This is the facing on the back plate of a fork that straddles a fixed aluminium finger. The fork rides on a heavy floating body. If the body drifts too far, the back plate would strike the finger, and metal must not meet metal.

Interfaces, from the plate's face and the fork's middle:

- The plate is flat aluminium, 92 mm high.
- Cushions on both sides leave a slot 88 mm wide and 82 mm high.
- The finger is 24 mm wide and its near face is 35 mm away. It can be up to 32 mm off the middle when it touches, anywhere from the slot's lower edge to 65 mm above it.
- Keep at least 31 mm of free travel.

Four cushioned posts elsewhere meet the body at 32 mm and do most of the stopping. Ten are needed a year, for a dry lab with some oil mist.

The finger can land anywhere across 2 × (32 + 12) = 88 mm, which is the whole slot. The pad therefore fills it, at 87 × 82 mm. The missing millimetre lets it drop between the side cushions without buckling.

Thickness comes from the travel: 35 mm less 31 mm allows up to 4 mm. At 3 mm, a finger 35 mm away arrives after 32 mm, together with the posts. A thicker pad would touch first and take the blow alone, which a thin sheet under a 24 mm finger can't do. It is only meant to keep the faces apart.

With the finger at 35 mm, it would do more than that. Pressed 1 mm past 32 mm, with rubber of 4 MPa, the sheet under 24 × 65 mm of finger would push back with 4 × 1560 / 3 = 2.1 kN. The four posts' 10 mm thick rubber rings, each touched over some 15 × 20 mm by the edge of the body's floor, give 4 × 4 × 300 / 10 = 0.5 kN at most. So the pad would take about four fifths of the blow, which the posts should take. The finger's designer is therefore asked to mill its near face back by 8 mm, to 43 mm from the plate. The pad then meets it after 40 mm, when the rings have already given 8 of their 10 mm. Pressed 1 mm further, it still gives 2.1 kN, but the rings give at least 4 × 4 × 300 × 9 / 10 = 4.3 kN, so the posts take two thirds or more. The designer of the fork's jaws and side cushions is asked to make them 86 mm deep instead of 70. When the body drifts 40 mm the other way, the finger's near face is 43 + 40 = 83 mm from the plate; a 70 mm fork would slip off it, and could strike it end-on when it comes back. At 86 mm the fork still overlaps it by 3 mm. The pad's own size stays the same, and the sizes in the model below count on both changes.

NBR sheet stands the oil mist. The outline is cut flat with 2 mm corner radii and glued over its whole area, so there are no screw heads for the finger to hit.

The part in CadQuery (millimetres):

```python
"""Fork pad."""

import cadquery as cq

LIMITER_FREE = 32
FORK_JAW_H = 82
FORK_PAD = 3
FINGER_TONGUE = 24
FORK_GAP = FINGER_TONGUE / 2 + LIMITER_FREE

sheet = (
    cq.Workplane("XZ")
    .rect(2 * FORK_GAP - 1, FORK_JAW_H)
    .extrude(FORK_PAD)
    .edges("|Y")
    .fillet(2)
)

result = sheet
```
